Ring weights hang above the pan of a balance on two of these, one to each tier, so 4,000 a year. Lifters take single rings off and put them back, and each must return to the same place.

Take heights from the underside, and angles from the x axis, seen from above. Four concentric rings have mean radii of 18, 26, 36 and 45 mm and rest 6 mm up. One tier has solid rings of 10, 20, 40 and 80 g with 90° vee feet; the other has wire hoops 1 to 1.7 mm thick.

The lifters touch each ring from below at 90°, and at two points on the opposite side that lie at least 12 mm from the y axis. They must pass freely. The part is clamped on a 3 mm spigot between hexagons of 5.5 mm across flats. It must be non-magnetic and must not corrode, since its mass counts in the reading.

Three supports hold a ring without rocking. I put the arms at 30°, 150° and 270°: the lifters' far contact at 90° stays free, and the arm at 270° runs between their two near ones.

Each ring lies in 90° notches, 2.5 mm deep, cut into the arms' upper edges. A notch centres the vee foot of a solid ring and a round wire equally well, so one part serves both tiers. The notch bottoms are 6 mm above the underside.

To offer these edges the arms stand upright. The part is laser cut from 1 mm stainless 304, and the arms are folded up from a flat centre with a 3.2 mm hole. Upright sheet is also stiff: the heaviest set puts only 1.5 N on the three arms together. The arms end at a radius of 49.5 mm, just beyond the outer notch.

CAD program (CadQuery, mm):

```python
"""Ring carrier."""

import cadquery as cq

RING_RADII = (18, 26, 36, 45)
NOTCH = 2.5
SPIDER_DROP = 6
THICKNESS = 1

root, tip = RING_RADII[0] - 4.5, RING_RADII[-1] + 4.5
top = SPIDER_DROP + NOTCH
side = THICKNESS / 2
bend = -side - THICKNESS  # the bend starts here; its inside radius is one thickness

arm = (
    cq.Workplane("YZ")
    .workplane(offset=root)
    .moveTo(-6, 0)
    .lineTo(bend, 0)
    .tangentArcPoint((side, 2 * THICKNESS), relative=False)
    .lineTo(side, top)
    .lineTo(-side, top)
    .lineTo(-side, 2 * THICKNESS)
    .tangentArcPoint((bend, THICKNESS), relative=False)
    .lineTo(-6, THICKNESS)
    .close()
    .extrude(tip - root)
)

notches = cq.Workplane("XZ")
for r in RING_RADII:
    notches = notches.moveTo(r, SPIDER_DROP).line(NOTCH, NOTCH).hLine(-2 * NOTCH).close()
arm = arm.cut(notches.extrude(1, both=True))

web = (
    cq.Workplane("XY")
    .polyline([(0, -6), (root, -6), (root, -2), (root - 2, -2), (0, 3)])
    .close()
    .extrude(THICKNESS)
)
arm = arm.union(web)

carrier = cq.Workplane("XY").circle(7).extrude(THICKNESS)
for angle in (30, 150, 270):
    carrier = carrier.union(arm.rotate((0, 0, 0), (0, 0, 1), angle))
carrier = carrier.cut(cq.Workplane("XY").circle(1.6).extrude(THICKNESS))

result = carrier
```
